Under the slotted deck of a sampler, a carriage carries a belt drive round a turning hub. Acid drips through the slot, and users may poke a finger in. This piece rides on the carriage and has to deal with both.

Datum: hub axis; z = 0 at the tops of the standoffs, mm.
- Standoffs, M3: (±22,-34) and (±22,30).
- Hub: 25 across, up to z = 8.5. A skirt on it, 32 inside and 35 outside, ends at z = 5.5 and sheds drips.
- Belt on its pulley: 26 radius, just below z = 0.
- Deck underside: z = 11. Slot: 28 wide, along x; the carriage moves along x, and the hub's axis stops 19 from either end of the slot.
- Carriage's drive: pushes 70 N at most, then stalls.
- Drips must leave beyond x = ±50, into a drain 48 wide.
- A finger in the slot must not be sheared.
- Needed: 300 a year.

A roof sheds water without holding any, so the floor falls both ways from the hub. Polypropylene stands the acid; the piece is milled from a block, since 300 a year pay for no mould.

It is 120 long and 48 wide. The floor falls 3° as far as x = 27.5, which keeps the underside flat over the belt. Then it drops at 30° to open ends 44 wide, which pour within the drain. Side walls rise 3 above the floor.

Round the hub stands a kerb, 26.5 inside and 30 outside, up to z = 7.5. It is the highest point, 4.5 above the ridge, and reaches 2 mm up into the skirt, so drips can't get to the bearings.

The 30° ends also serve as ramps. Their toes lie more than 25 mm under the deck, so a fingertip that hangs no deeper is met by a slope and lifted, not cut against the slot's edge. But it isn't lifted out: the roof stays 8 mm under the deck. At the slot's end the skirt takes 17.5 of the last 19 mm, and a finger left there is crushed. One pushed in deeper than 28 mm under the deck meets the blunt toe, which runs 41 mm past that end. The ramps alone therefore don't make the slot safe; that rests on the carriage's drive. It is set to stall at 70 N, under the 75 N that is the usual limit for a powered guard without a safety device. The motor's current must not be raised past that, and the push must be measured at the hub before anyone uses the sampler. Four ears, 2 thick, take the screws.

CAD program (CadQuery, mm):

```python
"""Gutter. Roofs the swing drive and falls away both ways from the kerb, its highest point, to pour into the basin.

Its ends are ramps that lift a fingertip as far as the roof, 8 under the deck; their toes pass more than 25 under the deck."""

import math
import cadquery as cq

CLEAR = {2.5: 2.9, 3: 3.4, 4: 4.5, 5: 5.5, 6: 6.6}
GUTTER = (120, 48)
GUTTER_FLOOR = 1.5
GUTTER_WALL = 2
GUTTER_SIDE = 3
KNUCKLE_X, ROOF_FALL, RAMP_ANGLE = 27.5, 3, 30
GUTTER_EARS, EAR_D, EAR_R = [(i * 22, y) for y in (-34, 30) for i in (-1, 1)], 8, 5
KERB, KERB_H = (30, 26.5), 7.5


def gutter_floor(lift=0):
    """Half of the floor, as (x, z) from the ridge over the knuckle to the toe."""
    toe, z = GUTTER[0] / 2, GUTTER_FLOOR + lift
    return [(0, z + KNUCKLE_X * math.tan(math.radians(ROOF_FALL))), (KNUCKLE_X, z), (toe, z - (toe - KNUCKLE_X) * math.tan(math.radians(RAMP_ANGLE)))]


def gutter_underside():
    toe, z = gutter_floor(-GUTTER_WALL / math.cos(math.radians(RAMP_ANGLE)))[-1]
    return [(0, 0), (toe + z / math.tan(math.radians(RAMP_ANGLE)), 0), (toe, z)]


def gutter_section(lower, upper, half_width):
    half = cq.Workplane("XZ").polyline(lower + upper[::-1]).close().extrude(half_width, both=True)
    return half.mirror("YZ", union=True)


def gutter_plan():
    plan = cq.Workplane("XY").rect(*GUTTER).extrude(GUTTER_WALL)
    for x, y in GUTTER_EARS:
        plan = plan.union(
            cq.Workplane("XY").center(x, y / 2).slot2D(abs(y) + EAR_D, EAR_D, 90).extrude(GUTTER_WALL)
        )
    corners = cq.selectors.BoxSelector(
        (-KNUCKLE_X, -GUTTER[1] / 2 - 0.01, -1), (KNUCKLE_X, GUTTER[1] / 2 + 0.01, GUTTER_WALL + 1)
    )
    return plan.edges("|Z").edges(corners).fillet(EAR_R)


ears = (
    gutter_plan()
    .cut(cq.Workplane("XY").rect(*GUTTER).extrude(GUTTER_WALL))
    .cut(cq.Workplane("XY").pushPoints(GUTTER_EARS).circle(CLEAR[3] / 2).extrude(GUTTER_WALL))
)

gutter = (
    gutter_section(gutter_underside(), gutter_floor(GUTTER_SIDE), GUTTER[1] / 2)
    .union(ears)
    .cut(gutter_section(gutter_floor(), gutter_floor(KERB_H), GUTTER[1] / 2 - GUTTER_WALL))
    .union(cq.Workplane("XY").circle(KERB[0] / 2).extrude(KERB_H))
    .cut(cq.Workplane("XY").circle(KERB[1] / 2).extrude(KERB_H))
)

result = gutter
```
